Body of a self-sealing helium inlet, 25 bar. Distances run outwards from the face of the vessel's head.

- **Head:** 7/8-20 UNEF port, threaded 17 mm deep, with an O-ring in a 26.5 mm counterbore to cover. Tightened to 60 N m with a 30 mm socket.
- **Swivelling nut:** 1-20 UNEF, tightened to 45 N m. Its inner lip, 21.2 mm in bore, pulls outwards on the body at 10 mm. The lip is swaged in once the nut has been slipped over the body's outer end. It is 3 mm thick and needs 1 mm of float. Beyond it, the nut is 23.6 mm inside.
- **Joint face:** at 17 mm, pressed against the hose half and its gasket.
- **Sliding sleeve:** 16.9 mm outside, with an O-ring. Its inner end rests at 12 mm and must stop after 6.5 mm of inward travel.
- **Spring:** 15 mm outside, behind the sleeve.
- **Retainer:** 18 mm wide, pressed in from the inner end, from -14 to -10 mm. It pulls outwards with up to 0.6 kN.

The nut pulls on a collar, and the collar's size follows from the lip. At 23 mm it passes inside the nut and catches 0.9 mm a side. The neck behind it is 20.4 mm, so the lip turns freely, and it is 4 mm long to give the float.

At 45 N m the nut pulls with about 45,000 / (0.2 × 25.4) = 8.9 kN. The collar is squeezed between lip and hose half, with about 140 MPa under the lip. Drawn free-cutting steel bears that, so the body is turned from 30 mm hexagon bar and zinc plated.

The bore is 17 mm for the sleeve and narrows to 16 mm at 5.5 mm, where the sleeve stops. The narrower part still clears the spring by 0.5 mm a side. A slim taper at the mouth leads the O-ring in. At the inner end, an 18 mm seat ends in a shoulder that takes the retainer's pull.

The part in CadQuery (millimetres):

```python
"""Female body."""

from math import cos, radians, tan
import cadquery as cq

STUD_D = 22.225
HEX_AF, HEX_T, HEX_TURNED_D, LEAD_IN, BREAK = 30, 6, 34, 0.9, 0.3
STUD_L = 14
UNDERCUT_W = 2.5
NECK_D = 20.4
RETAINER_D = 18
RETAINER_T = 4
CHAMBER_D = 17
TRAVEL = 6.5
VALVE_SPRING = {"wire": 1.8, "outer": 15, "active_coils": 5, "free_length": 28, "fitted_length": 22}
FEMALE_TIP, COLLAR_D, COLLAR_Z, SPRING_BORE = 17, 23, 10, 16
RETAINER_Z = RETAINER_T - STUD_L
VALVE_Z = RETAINER_Z + VALVE_SPRING["fitted_length"]


def cone(d, z, to_d, way=-1):
    """The ends of a cone, as (diameter, z); it runs 'way' along z for each millimetre of radius."""
    return [(d, z), (to_d, z + way * abs(to_d - d) / 2)]


STUD = [*cone(STUD_D - 2 * LEAD_IN, -STUD_L, STUD_D, 1), (STUD_D, -UNDERCUT_W), (NECK_D, -UNDERCUT_W), (NECK_D, 0)]
RETAINER_SEAT = [*cone(RETAINER_D + 2 * BREAK, -STUD_L, RETAINER_D, 1), (RETAINER_D, RETAINER_Z)]
FEMALE_NOSE = [*cone(COLLAR_D - BREAK, FEMALE_TIP, COLLAR_D), (COLLAR_D, COLLAR_Z), (NECK_D, COLLAR_Z), (NECK_D, HEX_T)]
FEMALE_BORE = [(CHAMBER_D + 2 * BREAK, FEMALE_TIP), (CHAMBER_D, FEMALE_TIP - LEAD_IN), (CHAMBER_D, VALVE_Z - TRAVEL),
               (SPRING_BORE, VALVE_Z - TRAVEL)]
HEX_CHAMFER = (HEX_TURNED_D - HEX_AF) / 2 * tan(radians(30))


def turned(contour):
    """The solid between a turned contour and its axis."""
    points = [(0, contour[0][1]), *contour, (0, contour[-1][1])]
    return cq.Workplane("XZ").polyline([(d / 2, z) for d, z in points]).close().revolve(360, (0, 0), (0, 1))


def hexagon(bottom, top):
    """Spanner flats, their corners turned off and chamfered on top."""
    return (
        cq.Workplane("XY", origin=(0, 0, bottom))
        .polygon(6, HEX_AF / cos(radians(30)))
        .extrude(top - bottom)
        .intersect(turned([(HEX_TURNED_D, bottom), (HEX_TURNED_D, top - HEX_CHAMFER), (HEX_AF - BREAK, top)]))
    )


result = (
    turned(STUD + FEMALE_NOSE[::-1])
    .union(hexagon(0, HEX_T))
    .cut(turned([*RETAINER_SEAT, (SPRING_BORE, RETAINER_Z), *FEMALE_BORE[::-1]]))
)
```
